Under a spraying drone, a rectangular cradle links the four legs and carries the liquid tank. This part is its front member. Datum: midway between the two front legs, whose axes are 260 mm apart.

- At each leg a corner block offers a 12.2 mm round socket. It opens 94 mm from the datum and ends at 116 mm.
- An M3 bolt crosses each socket horizontally, 101 mm from the datum.
- Two tank straps, 15 mm wide, loop round the part 72 mm either side of the datum. Each may pull up with 80 N.
- In a 3 g landing the legs spread and pull the part lengthwise with about 190 N.
- The tank's underside is 8 mm above the sockets' axis.
- Sharp edges must not cut the straps. Crop spray gets everywhere.
- Build rate: 300 a year. Every gram counts.

Round sockets and looped straps both suit a plain tube, and at 300 a year sawing and drilling stock is all it needs. I take 6061-T6, 12 mm outside with a 1 mm wall, anodised.

The straps pull 22 mm from the sockets' mouths: 80 x 22 / 88 = 20 MPa of bending. In a hard landing the bolts press on the thin wall with 190 / (2 x 3 x 1) = 32 MPa. Both are low, so a thicker wall would only add to its 22 g.

The rail is 231 mm long. Its ends stop 0.5 mm short of the sockets' floors, so the bolts set its position and saw tolerance doesn't matter. Two 3.4 mm cross holes lie 101 mm either side of the middle. The straps touch only the smooth round, and the tube's top stays 2 mm below the tank.

The model, in CadQuery:

```python
"""Front rail."""

import cadquery as cq

CLEAR = {3: 3.4, 4: 4.5}
LEG_Y = 130
RAIL_D = 12
RAIL_WALL = 1
RAIL_END = 14.5
RAIL_BOLT_AT = 29

span = LEG_Y
wall = RAIL_WALL

tube = (
    cq.Workplane("XZ")
    .circle(RAIL_D / 2)
    .circle(RAIL_D / 2 - wall)
    .extrude(span - RAIL_END, both=True)
)
bolts = (
    cq.Workplane("YZ")
    .pushPoints([(side * (span - RAIL_BOLT_AT), 0) for side in (-1, 1)])
    .circle(CLEAR[3] / 2)
    .extrude(RAIL_D, both=True)
)

result = tube.cut(bolts)
```
